A row of five amplifier modules draws up to 103 A at 48 V through M4 threads in the tops of five posts, all at one height, at 0, 60, 78, 180 and 240 mm along a straight line. The current arrives from an upright copper bus bar whose near face crosses that line at 257 mm, with an M6 clearance hole 24.4 mm above the post tops. This part connects the bus to the posts; an earthed cover lies 47 mm above the post tops, fans move air over the row, and 600 are made a year.

One strip with one bend reaches everything: flat along the posts, then up against the bus. It is laser cut from 3 mm copper, bent, and tinned for the bolted joints.

The strip is 16 mm wide, so 103 A makes 2.1 A/mm² in the full section. Across the first post's hole, 11.5 mm of width remains and the figure is 3 A/mm². That lasts only a few millimetres, in moving air, and the current falls at each post.

The flat leg starts 8 mm beyond the far post. The upright's outer face meets the bus at 257 mm, and the bend has a 3 mm inside radius. It begins 11 mm past the last post, which leaves a flat seat for a washer.

The holes are 4.5 mm at the posts and 6.6 mm at the bus. The upright ends 12 mm above its hole, 11 mm below the earthed cover.

The part in FreeCAD (millimetres):

```python
"""Left feed bar, drawn in its place in the chassis: the posts stand along y at x = -101, the brief's 0 mm is y = 226, and the post tops are at z = 170.6."""

import math

import FreeCAD as App
import Part
from FreeCAD import Vector

FRONT = Vector(0, 1, 0)
CLEAR = {3: 3.4, 4: 4.5, 5: 5.5, 6: 6.6}
PCB = 1.6
T = 2
WATER_IN = (113, 29)
WATER_OUT = (169.5, 117.5)
PLATE_Y, PLATE_LENGTH, PLATE_Z, PLATE_T = 325, 300, 111, 20
PLATE_FRONT = PLATE_Y + PLATE_LENGTH / 2
PLATE_TOP = PLATE_Z + PLATE_T
RUN_PITCH = WATER_OUT[0] - WATER_IN[0]
RIGHT_RUNS = [WATER_OUT[0] - i * RUN_PITCH for i in range(4)]
LEFT_RUNS = [-95 - i * RUN_PITCH for i in range(2)]  # x of the cooling tubes under this row of modules
RUNS = RIGHT_RUNS + LEFT_RUNS
SPREADER_T = 10
MODULE_PITCH = 60
FET_X = -12
MODULE_X, DECK_Z = RUNS[1] + FET_X, PLATE_TOP + SPREADER_T
DECK_TOP = DECK_Z + PCB
POST_Y = 21
POST_H = 28
ROWS = [i * MODULE_PITCH for i in range(-2, 3)]  # the middle module is turned round, so its post stands at 78 mm instead of 120
PLUS_Y = PLATE_FRONT + 8
FEED_Z = 195
BAR_T = 3
BAR_W = 24


def facing(way, points):
    return [App.Placement(Vector(*p), App.Rotation(Vector(0, 0, 1), way)) for p in points]


MODULES = [
    App.Placement(
        Vector(s * MODULE_X, PLATE_Y + y, DECK_Z),
        App.Rotation(Vector(0, 0, 1), 180 * ((s > 0) == (y != 0))),
    )
    for s in (-1, 1)
    for y in ROWS
]
FEED_SCREWS = facing(FRONT, [(s * MODULE_X, PLUS_Y + BAR_T, FEED_Z) for s in (-1, 1)])
POST_TOPS = [at * App.Placement(Vector(0, POST_Y, PCB + POST_H + BAR_T), App.Rotation()) for at in MODULES]


def fold(points, start, end, t=T):
    """Sheet bent square along a middle line of three (y, z) points, inside radius one thickness, from start to end along x."""
    a, corner, b = [Vector(start, *p) for p in points]
    u = (a - corner).normalize()
    v = (b - corner).normalize()
    d = (u + v) * math.sqrt(0.5)
    centre = corner + (u + v) * (1.5 * t)
    r_in, r_out = t, 2 * t

    a_in, a_out = a + v * (t / 2), a - v * (t / 2)
    b_in, b_out = b + u * (t / 2), b - u * (t / 2)
    section = [
        Part.LineSegment(a_in, centre - v * r_in),
        Part.Arc(centre - v * r_in, centre - d * r_in, centre - u * r_in),
        Part.LineSegment(centre - u * r_in, b_in),
        Part.LineSegment(b_in, b_out),
        Part.LineSegment(b_out, centre - u * r_out),
        Part.Arc(centre - u * r_out, centre - d * r_out, centre - v * r_out),
        Part.LineSegment(centre - v * r_out, a_out),
        Part.LineSegment(a_out, a_in),
    ]
    wire = Part.Wire([edge.toShape() for edge in section])
    return Part.Face(wire).extrude(Vector(end - start, 0, 0))


def holes(shape, places, d, depth=9):
    drill = Part.makeCylinder(d / 2, depth, Vector(0, 0, -depth))
    for at in places:
        shape = shape.cut(drill.transformed(at.toMatrix()))
    return shape


x = -MODULE_X

y, z = PLUS_Y - BAR_T / 2, DECK_TOP + POST_H + BAR_T / 2
posts = [at for at in POST_TOPS if at.Base.x * x > 0]
bar = fold([(posts[0].Base.y - 8, z), (y, z), (y, FEED_Z + BAR_W / 2)], x - 8, x + 8, BAR_T)
bar = holes(bar, posts, CLEAR[4])
bar = holes(bar, FEED_SCREWS, CLEAR[6])

result = bar
Part.show(result)
```
